Design the body that tilts in a robot forearm's fork and houses the tool's drive. The datum is where the tilt axis Y (left positive) crosses the forward axis X.

- Fork faces: Y −33 and +37.5.
- Left: a Ø70 reducer, its back at Y 20 with a Ø54 × 2 mm recess; M3 screws on a 63 mm circle, at any multiple of 45°. Its shaft ends in an 11 × 5 mm bearing, Y 21 to 26.
- Right: a 37 × 7 mm bearing, Y −31.5 to −24.5, round a hollow pin through which the motor's leads leave.
- Front: a Ø46 reducer unit, flanged at X 60, with eight M2.5 screws on a 53 mm circle. Its Ø34 motor runs from X 39 back to −11, and the motor's Ø30 encoder on to −25. The motor's lead outlet, on its right at X 13 to 21, is 10 mm wide and reaches Y −20.5.
- An M5 screw in the right fork face, 27.5 mm behind the axis, must end the tilt at ±123° against soft pads.

Peak tilt torque is 19 N m. Wet wiping; 400 a year.

Two drives cross at right angles in a body only 62 mm wide, so the hollows decide the shape. I sand cast it in A356 round one core, then mill it from four sides and paint it.

A Ø70 barrel carries the tilt joint and a Ø60 nose the tool's drive. The nose leaves 7 mm round the Ø46 seat, with the M2.5 threads in the middle of that wall.

The left reducer centres on a raised Ø54 pilot. Six M3 screws hold it, each taking 19 / (6 × 0.0315) = 100 N. None stands on the nose's line, where the front one would break into the motor's bore. The wall between that bore and the reducer's face is 2.5 mm.

A Ø16 channel beside the motor lets its leads slide in. The right face stands 1 mm off the fork and has a curved groove, 8 mm wide and 6 mm deep, for the stop screw and its pads. A top rib has an M4 hole, the barrel's back an M5 one, which slants at 45° and so is drilled in a jig.

The model, in build123d:

```python
"""Wrist."""

import functools
import math
from typing import NamedTuple
from build123d import *

X, Y, Z = Vector(1, 0, 0), Vector(0, 1, 0), Vector(0, 0, 1)
DRAFT, STOCK, LEAD_IN, PLAY = 1.3, 1.5, 0.5, 0.03
SEAT_PRESS = 0.015
SUPPORT_PRESS = 0.02
ZERO_SLOT = (5, 7, 1.5)  # width, length, depth under the nominal diameter: a pair across each joint takes a 5 mm gauge key at the joint's zero
ZERO_FLOORS = dict(J1=82.5, J2=57.5, J3=47.5, J4=44.5, J5=33.5, J6=28.5)
PITCH = {2: 0.4, 2.5: 0.45, 3: 0.5, 4: 0.7, 5: 0.8, 6: 1, 8: 1.25, 10: 1.5, 12: 1}


class Reducer(NamedTuple):
    """A hat-type strain wave unit: the inner ring is screwed to the fixed link, the outer ring to the moving one. It brings its lip seal and face O-rings."""
    name: str
    ratio: int
    outer: float
    inner: float
    pilot: float
    length: float
    ring: float  # the outer ring's share of the length
    outer_pcd: float
    inner_pcd: float
    m: float
    screws: int  # in each ring
    bore: float
    shaft: float  # the hollow input shaft, if it has one
    grams: tuple


REDUCERS = dict(
    J1=Reducer("strain wave reducer size 25, 80:1, hollow input shaft, crossed-roller bearing", 80, 110, 85, 60, 32, 23, 102, 76, 4, 12, 29, 38, (800, 900, 400)),
    J2=Reducer("strain wave reducer size 25, 100:1, crossed-roller bearing", 100, 110, 84, 64, 34, 23, 102, 76, 4, 12, 14, 0, (600, 700, 140)),
    J3=Reducer("flat strain wave reducer size 20, 100:1, crossed-roller bearing", 100, 90, 69, 50, 19, 14, 84, 61, 3, 12, 14, 0, (220, 240, 60)),
    J4=Reducer("strain wave reducer size 17, 50:1, hollow input shaft 25 x 21 in low-torque sealed bearings, crossed-roller bearing", 50, 80, 60, 45, 28, 19, 74, 54, 3, 8, 21, 25, (380, 440, 150)),
    J5=Reducer("flat strain wave reducer size 14, 80:1, crossed-roller bearing", 80, 70, 49, 34, 17.5, 16, 63, 43, 3, 8, 8, 0, (130, 170, 30)))
RING_ANGLES = {joint: [(k + 0.5) * 360 / unit.screws for k in range(unit.screws)] for joint, unit in REDUCERS.items()} | {"J6": [22.5 + 45 * k for k in range(8)]}
J5_OUTER_ANGLES = (45, 90, 135, 225, 270, 315)
J5_PILOT = (54, 2)  # the H7 recess in the back of the J5 reducer's outer ring, which centres it on the wrist
J6_BODY = 46
J6_PCD = 53
J6_BACK = 44


class Motor(NamedTuple):
    name: str
    frame: float
    stator: float
    brake: float
    encoder: float
    pilot: float
    pcd: float
    m: float
    shaft: float
    reach: float
    torque: tuple  # rated and peak, N m
    grams: tuple


MOTORS = {
    "400 W": Motor("AC servo motor 200 V 400 W 2.4 A, 24 V brake, absolute encoder, short keyed shaft 14 x 20", 60, 66, 28, 20, 50, 70, 4, 14, 20, (1.27, 3.8), (850, 260, 340, 70)),
    "200 W": Motor("AC servo motor 200 V 200 W 1.5 A, 24 V brake, absolute encoder, short keyed shaft 14 x 20", 60, 48, 28, 20, 50, 70, 4, 14, 20, (0.64, 1.9), (560, 180, 340, 70)),
    "100 W": Motor("AC servo motor 200 V 100 W 1.1 A, 24 V brake, absolute encoder, angled plugs, short keyed shaft 8 x 17", 40, 48, 24, 18, 30, 46, 3, 8, 17, (0.32, 0.95), (300, 80, 170, 40)),
    "50 W": Motor("AC servo motor 200 V 50 W 0.8 A, 24 V brake, absolute encoder, short keyed shaft 8 x 12", 40, 34, 24, 18, 30, 46, 3, 8, 12, (0.16, 0.48), (190, 55, 170, 40)),
    "Wrist": Motor("short round AC servo motor 200 V 50 W 0.8 A, 24 V brake, absolute encoder, axial flying leads of loose ETFE cores in braided sleeves, with plugs", 34, 33, 17, 14, 16, 26, 2, 6, 13.5, (0.16, 0.48), (150, 45, 90, 25))}
BEARINGS = {"6808": (40, 52, 7), "6805": (25, 37, 7), "6902": (15, 28, 7), "6800": (10, 19, 5), "688": (8, 16, 4), "685": (5, 11, 5)}
FOREARM_GAP = (-33, 37.5)
WRIST_BARREL = 70
WRIST_RIGHT = -32
NOSE = 60
NOSE_END = 60
ADAPTER = 5
NOSE_SLOT, WRIST_RIB, WRIST_RIB_HOLE = 12, (34, 10), 27  # the J6 zero slot's length; the rib's length and width
WRIST_PLUG = (5, 5, 45)  # a blanking screw in a fixing hole on the barrel's back: thread, length, angle from the top
LEAD_WAY = (16, -14.5, -19)  # beside the motor, for its outlet and the leads, which run straight ahead of it as it slides in: diameter, y, end
J5_STOP = (27.5, 5, 123)
J5_GROOVE = (8, 6)


class Input(NamedTuple):
    """An input shaft and its cap, counted outward from the cheek's inner face."""
    far: str
    near: str
    far_at: float
    collar: float
    near_at: float
    cheek: float
    flange: float
    flange_d: float
    seal: tuple  # bore and width
    cone: float  # the length of the seal's lead-in: 20 degrees on the arm's shaft, 25 on the wrist's
    pulley_at: float
    pulley_bore: float
    rebate: float = 0  # round the flange, so that the screws' heads lie clear of the belt


class Trunnion(NamedTuple):
    bearing: str
    bore: float
    neck: float
    cheek: float
    flange: float
    flange_d: float
    pcd: float
    m: float


INPUTS = dict(J2=Input("6800", "6902", -24, 18, 2, 12, 5, 86, (24, 7), 2, 20, 12, rebate=1.5), J3=Input("6800", "6902", -24, 18, 2, 12, 5, 70, (24, 7), 2, 20, 12),
              J5=Input("685", "688", -16.5, 10, 0, 4.5, 2.5, 52, (12, 3), 1.5, 7.5, 6))
WRIST_TRUNNION = Trunnion("6805", 20, 28, 9, 2.5, 46, 37, 3)
TRUNNION_GAP = 1.5


def rod(d, start, way, length):
    return Solid.make_cylinder(d / 2, length, Plane(Vector(start), z_dir=way))


def figure(corners, plane=Plane.XY):
    """A face through corners (u, v) or (u, v, radius)."""
    points, runs = [Vector(*c[:2]) for c in corners], []
    for k, (c, p) in enumerate(zip(corners, points)):
        back, on = (points[k - 1] - p).normalized(), (points[(k + 1) % len(points)] - p).normalized()
        r, half = c[2] if len(c) > 2 else 0, math.radians(back.get_angle(on)) / 2
        runs.append((p + back * (r / math.tan(half)), p + (back + on).normalized() * (r / math.sin(half) - r), p + on * (r / math.tan(half))) if r else (p,))
    edges = []
    for run, following in zip(runs, runs[1:] + runs[:1]):
        edges += [Edge.make_three_point_arc(*run)] if len(run) == 3 else []
        edges += [Edge.make_line(run[-1], following[0])] if (run[-1] - following[0]).length > 1e-6 else []
    return plane * Face(Wire(edges))


def oblong(u0, u1, v0, v1, r=0):
    (u0, u1), (v0, v1) = sorted((u0, u1)), sorted((v0, v1))
    return [(u0, v0, r), (u1, v0, r), (u1, v1, r), (u0, v1, r)]


def centred(size, r=0, at=(0, 0)):
    return oblong(at[0] - size[0] / 2, at[0] + size[0] / 2, at[1] - size[1] / 2, at[1] + size[1] / 2, r)


def circle(pcd, angles):
    return [(pcd / 2 * math.cos(math.radians(a)), pcd / 2 * math.sin(math.radians(a))) for a in angles]


def turn(u, v, angle):
    c, s = math.cos(math.radians(angle)), math.sin(math.radians(angle))
    return u * c - v * s, u * s + v * c


def bowed(r0, r1, a0, a1, round_ends=False):
    """A face between two radii and two angles; with round ends, a curved slot."""
    on = lambda r, a, ahead=0: Vector(*turn(r, ahead, a))
    sides = [Edge.make_three_point_arc(on(r, a0), on(r, (a0 + a1) / 2), on(r, a1)) for r in (r0, r1)]
    ends = [Edge.make_three_point_arc(on(r0, a), on((r0 + r1) / 2, a, ahead * (r1 - r0) / 2), on(r1, a)) if round_ends else Edge.make_line(on(r0, a), on(r1, a)) for a, ahead in ((a0, -1), (a1, 1))]
    return Face(Wire([ends[0], sides[1], ends[1], sides[0]]))


def tapered(size, r, at, y0, y1, draft=DRAFT):
    """A rounded block on the XZ plane, of that size at y1, with draft from y0."""
    grow = abs(y1 - y0) * math.tan(math.radians(draft))
    wires = [figure(centred((size[0] + 2 * g, size[1] + 2 * g), r + g, at), Plane.XZ.offset(-y)).outer_wire() for y, g in ((y0, grow), (y1, 0))]
    return Solid.make_loft(wires, ruled=True)


def ridged(size, r, at, half):
    """The same to both sides of the parting."""
    return tapered(size, r, at, 0, half) + tapered(size, r, at, 0, -half)


def spun(profile, at=(0, 0, 0), way=Z):
    """A solid of revolution: profile (radius, height), or with a corner radius."""
    return Plane(Vector(at), z_dir=way) * Solid.revolve(figure(profile, Plane.XZ), 360, Axis.Z)


def barrel(d, y0, y1, at=(0, 0)):
    """A drum about Y, of diameter d at the parting, with draft."""
    lean = math.tan(math.radians(DRAFT))
    return spun([(0, y0), (d / 2 + y0 * lean, y0), (d / 2, 0), (d / 2 - y1 * lean, y1), (0, y1)], (at[0], 0, at[1]), Y)


class Cut(NamedTuple):
    kind: str
    name: str
    up: Vector  # toward the tool
    at: list
    d: float
    depth: float
    more: float = 0
    fit: bool = False
    jig: bool = False
    pilot: bool = False


def faced(name, up, corner, opposite, stock=3, r=10):
    """A plane between two corners, with what stands on it taken off; r is the radius of its corners."""
    return Cut("face", name, up, [Vector(corner), Vector(opposite)], 2 * r, stock)


def bored(name, up, mouth, d, depth, fit=False, island=0, pilot=False):
    """fit: the bore fits; pilot: the island that stays in it does."""
    return Cut("bore", name, up, [Vector(mouth)], d, depth, island, fit, pilot=pilot)


def slotted(name, up, start, end, width, height):
    """A slot between the middles of its two round ends, which lie on its floor."""
    return Cut("slot", name, up, [Vector(start), Vector(end)], width, height)


def grooved(name, up, centre, start, sweep, width, height):
    """A curved slot, anticlockwise from start as the tool sees it."""
    return Cut("groove", name, up, [Vector(centre), Vector(start)], width, height, sweep)


def zero_slot(joint, up, seam, inward, length=ZERO_SLOT[1], step=0):
    """seam: the point of the joint's axis in the face where the slot opens toward the other link."""
    width, _, depth = ZERO_SLOT
    floor = Vector(seam) + up * (ZERO_FLOORS[joint] - step)
    return slotted(f"{joint} zero slot", up, floor - inward * 2, floor + inward * (length - width / 2), width, 5 * depth)


def spotted(name, up, floors, d, height):
    return Cut("spot", name, up, [Vector(p) for p in floors], d, height)


def tapped(name, up, mouths, m, depth, through=False, jig=False):
    return Cut("tap", name, up, [Vector(p) for p in mouths], m, depth + 2.2 * PITCH[m] * through, jig=jig)


def tap_drill(cut):
    """Diameter and full depth of the hole under a thread."""
    return round((cut.d - PITCH[cut.d]) * 20) / 20, cut.depth + 2 * PITCH[cut.d]


def point_of(d):
    return d / 2 / math.tan(math.radians(70))


def chips(cut):
    """What a feature takes out."""
    r, h, up, first = cut.d / 2, cut.depth, cut.up, cut.at[0]
    if cut.kind == "face":
        plane = Plane(first, x_dir=Y if abs(up.X) > 0.5 else X, z_dir=up)
        far = plane.to_local_coords(cut.at[1])
        return [Solid.extrude(figure(oblong(0, far.X, 0, far.Y, r), plane), up * h)]
    if cut.kind == "flank":
        return [Solid.make_box((cut.at[1] - first).length, cut.d, h, Plane(first, x_dir=cut.at[1] - first, z_dir=up))]
    if cut.kind == "window":
        plane = Plane(first, x_dir=cut.at[2] - first, z_dir=up)
        corner = plane.to_local_coords(cut.at[1])
        return [Solid.extrude(figure(centred((2 * corner.X, 2 * corner.Y), r), plane), up * h)]
    if cut.kind in ("slot", "groove"):
        plane, run = Plane(first, x_dir=cut.at[1] - first, z_dir=up), (cut.at[1] - first).length
        return [Solid.extrude(plane * (bowed(run - r, run + r, 0, cut.more, True) if cut.more else figure(oblong(-r, run + r, -r, r, r))), up * h)]
    if cut.kind == "bore":
        mouth = [(r, -LEAD_IN), (r + LEAD_IN, 0), (r + LEAD_IN, 0.01)] if cut.fit else [(r, 0.01)]
        profile = [(cut.more / 2, -h), (r, -h), *mouth, (cut.more / 2, 0.01)]
    elif cut.kind == "back":
        profile = [(0, -h), (r, -h), (r, 0), (0, 0)]
    elif cut.kind == "spot":
        profile = [(0, 0), (r, 0), (r, h), (0, h)]
    elif cut.kind == "tap":
        core, deep = tap_drill(cut)
        profile = [(0, -deep - point_of(core)), (core / 2, -deep), (core / 2, -h), (r, -h), (r, 1), (0, 1)]
    elif cut.kind == "ream":
        profile = [(0, -h - 1 - point_of(cut.d - 0.2)), (r - 0.1, -h - 1), (r - 0.1, -h), (r, -h), (r, 1), (0, 1)]
    else:
        mouth = [(r, r - cut.more / 2), (cut.more / 2 + 1, 1)] if cut.more else [(r, 1)]
        profile = [(0, -h - point_of(cut.d)), (r, -h), *mouth, (0, 1)]
    return [spun(profile, p, up) for p in cut.at]


def machine(cuts):
    """Takes the features out of the part that is being built: planes, bores and slots one by one, then the holes."""
    for cut in cuts:
        if cut.kind not in ("drill", "ream", "tap"):
            add(chips(cut), mode=Mode.SUBTRACT, clean=False)
    add([chip for cut in cuts if cut.kind in ("drill", "ream", "tap") for chip in chips(cut)], mode=Mode.SUBTRACT, clean=False)


def on_y(points, y, at=(0, 0)):
    return [(at[0] + p[0], y, at[1] + p[1]) for p in points]


def on_x(points, x, at=(0, 0)):
    return [(x, at[0] + p[0], at[1] + p[1]) for p in points]


def hub_cuts(joint, trunnion, left, right, angles, thread):
    """What turns in a fork: the reducer's screws and the input bearing on the left, the support bearing and the cable way on the right."""
    unit, shaft = REDUCERS[joint], INPUTS[joint]
    (_, far, far_width), (bore, outer, width) = BEARINGS[shaft.far], BEARINGS[trunnion.bearing]
    return [tapped("reducer's screws", Y, on_y(circle(unit.outer_pcd, angles), left - unit.length), unit.m, thread),
            bored("input bearing's seat", Y, (0, left + shaft.far_at + far_width, 0), far - SEAT_PRESS, far_width, fit=True),
            bored("relief under the input bearing", Y, (0, left + shaft.far_at, 0), far - 2.5, 0.5),
            bored("support bearing's seat", -Y, (0, right[0], 0), outer - SUPPORT_PRESS, right[1] - right[0] + width, fit=True),
            bored("cable way", -Y, (0, right[1] + width, 0), (bore + outer) / 2 + 1, right[2])]


J5_SEAT, J6_MOTOR_FACE, WRIST_BOSS = FOREARM_GAP[1] - REDUCERS["J5"].length, J6_BACK - ADAPTER, 22
WRIST_MOTOR, PILOT_TOP = MOTORS["Wrist"], J5_SEAT + J5_PILOT[1] - 0.3
J5_PAD_ANGLE = 180 - J5_STOP[2] - 2 * math.degrees(math.asin((J5_STOP[1] + J5_GROOVE[0]) / 4 / J5_STOP[0]))
J5_PADS = on_y(circle(2 * J5_STOP[0], (J5_PAD_ANGLE, -J5_PAD_ANGLE)), WRIST_RIGHT + J5_GROOVE[1])
PLUG_WAY = Z.rotate(Axis.Y, -WRIST_PLUG[2])
WRIST_CUTS = [
    faced("nose", X, (NOSE_END, -42, -42), (NOSE_END, 42, 42), 4),
    bored("J6 reducer's seat", X, (NOSE_END, 0, 0), J6_BODY, NOSE_END - J6_MOTOR_FACE + 0.5, fit=True),
    spotted("way for the motor's leads", X, [(LEAD_WAY[2], LEAD_WAY[1], 0)], LEAD_WAY[0], J6_MOTOR_FACE - LEAD_WAY[2] + 1),
    spotted("motor's room", X, [(J6_MOTOR_FACE - WRIST_MOTOR.stator - WRIST_MOTOR.brake - 1, 0, 0)], WRIST_MOTOR.frame + 1, 54),
    spotted("encoder's room", X, [(J6_MOTOR_FACE - sum(WRIST_MOTOR[2:5]) - 1, 0, 0)], WRIST_MOTOR.frame - 3, 16),
    tapped("J6 reducer's screws", X, on_x(circle(J6_PCD, RING_ANGLES["J6"]), NOSE_END), 2.5, 7),
    bored("J5 reducer's face", Y, (0, NOSE / 2 + 1, 0), REDUCERS["J5"].outer + 1.5, NOSE / 2 + 1 - J5_SEAT, island=J5_PILOT[0] - PLAY, pilot=True),
    bored("top of the J5 reducer's pilot", Y, (0, NOSE / 2 + 1, 0), J5_PILOT[0] + 4, NOSE / 2 + 1 - PILOT_TOP, island=WRIST_BOSS),
    zero_slot("J6", Y, (NOSE_END, 0, 0), -X, NOSE_SLOT),
    zero_slot("J5", Z, (0, WRIST_RIGHT, 0), Y),
    tapped("rib's hole", Z, [(WRIST_RIB_HOLE, 0, WRIST_BARREL / 2)], 4, 7),
    tapped("barrel's hole", PLUG_WAY, [PLUG_WAY * ((WRIST_BARREL + 1) / 2)], WRIST_PLUG[0], WRIST_PLUG[1] + 2, jig=True),
    bored("bearing boss", Y, (0, J5_SEAT + 9, 0), WRIST_BOSS + 6, 3),
    faced("right side", -Y, (-46, WRIST_RIGHT, -46), (46, WRIST_RIGHT, 46)),
    grooved("J5 stop's groove", -Y, (0, WRIST_RIGHT + J5_GROOVE[1], 0), J5_PADS[0], 360 - 2 * J5_PAD_ANGLE, J5_GROOVE[0], J5_GROOVE[1] + 0.5),
    *hub_cuts("J5", WRIST_TRUNNION, FOREARM_GAP[1], (WRIST_RIGHT, FOREARM_GAP[0] + TRUNNION_GAP, 12), J5_OUTER_ANGLES, 7)]


@functools.cache
def wrist_skin():
    nose = spun([(0, 0), (NOSE / 2, 0), (NOSE / 2, NOSE_END + 4), (0, NOSE_END + 4)], way=X) & ridged((2 * (NOSE_END + STOCK), 80), 0, (0, 0), NOSE / 2 + 1)
    nose -= spun([(0, J5_SEAT + STOCK), (REDUCERS["J5"].outer / 2 - 1, J5_SEAT + STOCK), (REDUCERS["J5"].outer / 2 - 0.5, NOSE), (0, NOSE)], way=Y)
    boss = spun([(0, 0), (WRIST_BOSS / 2 + 2.2, 0), (WRIST_BOSS / 2 + STOCK, J5_SEAT + 6 + STOCK), (0, J5_SEAT + 6 + STOCK)], way=Y)
    pilot = spun([(0, J5_SEAT), (J5_PILOT[0] / 2 + STOCK + 0.2, J5_SEAT), (J5_PILOT[0] / 2 + STOCK, PILOT_TOP + STOCK), (0, PILOT_TOP + STOCK)], way=Y)
    rib = ridged((WRIST_RIB[0] + 6, 14), 4, (WRIST_RIB[0] / 2 - 3, WRIST_BARREL / 2 - 7), WRIST_RIB[1] / 2)
    return barrel(WRIST_BARREL + 1, WRIST_RIGHT - STOCK, J5_SEAT + STOCK).fuse(nose).fuse(pilot).fuse(boss).fuse(rib)


@functools.cache
def wrist_rooms():
    rear = J6_MOTOR_FACE - sum(WRIST_MOTOR[2:5])
    bore = spun([(0, rear + 1), (WRIST_MOTOR.frame / 2 - 4.5, rear + 1), (WRIST_MOTOR.frame / 2 - 4.5, rear + 16), (WRIST_MOTOR.frame / 2 - 1.5, rear + 16), (WRIST_MOTOR.frame / 2 - 1.5, J6_MOTOR_FACE + 1),
                 (J6_BODY / 2 - 2, J6_MOTOR_FACE + 1), (J6_BODY / 2 - 2, NOSE_END + 6), (0, NOSE_END + 6)], way=X)
    return bore.fuse(rod(28, (0, 0, 0), -Y, 4 - WRIST_RIGHT))


with BuildPart() as wrist:
    add(wrist_skin())
    add(wrist_rooms(), mode=Mode.SUBTRACT)
    machine(WRIST_CUTS)

result = wrist.part
```
